- Stands on a machine's deck over two upward cameras and carries the flat light that shines on the parts above them.
- Datum: deck's top face, midway between the camera axes; x along the line through both, y back.
- Cameras: axes at x ±13.5; their 12 mm barrels stand 3 mm above the deck.
- Light: a board 57 x 31 x 1.6 mm, corners R2.5, LEDs on top, with a 20 mm square window over each camera. Its 2.8 mm lead comes up through the deck at x 0, y 12.5.
- Deck threads: M3 at x ±42.5, y ±18.
- Neighbours: a parts tray from x 47.5, a tape lane block from y 23.3.
- The lowest point of the moving head passes at z 27.
- Stray reflections would disturb the picture.
- 300 a year; room air, wiped daily.

The housing must hold the light level round two free views and stay under the head. I mill it from 6061, all from above, and anodise it black so that its walls don't throw light into the lenses. A mould or die wouldn't pay at 300 a year.

It is a block of 94 x 45.5 x 20 mm, which leaves 7 mm below the passing head and about half a millimetre to tray and lane block.

Two 20 mm square shafts go right through, matching the light's windows, with a 7 mm web between them. The light is glued into a recess 0.2 mm larger all round, with its floor at z 16. There the board lies 13 mm above the lenses and hides its LEDs from them. The recess is 4 mm deep, so 2.4 mm remains for the LEDs below the rim, where a cloth or a dropped part is less likely to catch them.

Four M3 heads are sunk flush in the corners, outside the recess. A 5.5 mm hole lets the lead up to the board.

The part in OpenSCAD (millimetres):

```openscad
// Twin camera housing.

$fn = 96;

CLEARANCE = 3.4;  // for M3
COUNTERBORE = 6;
NOZZLE_X = 13.5;  // of each camera's axis from the middle of the housing
STATION_H = 20;
STATION_Y0 = 31;
STATION_Y1 = 76.5;
TWIN_W = 94;
TWIN_SEAT_H = 16;
TWIN_LEAD_D = 5.5;
TWIN_LIGHT_SIZE = [57, 31];
TWIN_LIGHT_R = 2.5;
TWIN_WINDOW = 20;
TWIN_WINDOW_R = 3.5;
TWIN_SCREWS = [for (a = [-1, 1], b = [-1, 1]) [a * 42.5, b * 18, 17]];
TWIN_LEAD_Y = 12.5;

eps = 0.01;

module rounded_rectangle(size, r) {
    offset(r) square([size[0] - 2 * r, size[1] - 2 * r], center = true);
}

// Clearance hole for a screw, counterbored from its seat up.
module screw_hole(seat) {
    translate([seat[0], seat[1], -eps])
        cylinder(d = CLEARANCE, h = STATION_H + 2 * eps);
    translate(seat)
        cylinder(d = COUNTERBORE, h = STATION_H - seat[2] + eps);
}

module twin_camera_housing() {
    difference() {
        linear_extrude(STATION_H)
            rounded_rectangle([TWIN_W, STATION_Y1 - STATION_Y0], 1);

        translate([0, 0, TWIN_SEAT_H])
            linear_extrude(STATION_H - TWIN_SEAT_H + eps)
                rounded_rectangle([for (size = TWIN_LIGHT_SIZE) size + 0.4], TWIN_LIGHT_R);

        for (side = [-1, 1])
            translate([side * NOZZLE_X, 0, -eps])
                linear_extrude(STATION_H + 2 * eps)
                    rounded_rectangle([TWIN_WINDOW, TWIN_WINDOW], TWIN_WINDOW_R);

        translate([0, TWIN_LEAD_Y, -eps])
            cylinder(d = TWIN_LEAD_D, h = STATION_H + 2 * eps);

        for (seat = TWIN_SCREWS)
            screw_hole(seat);
    }
}

twin_camera_housing();
```
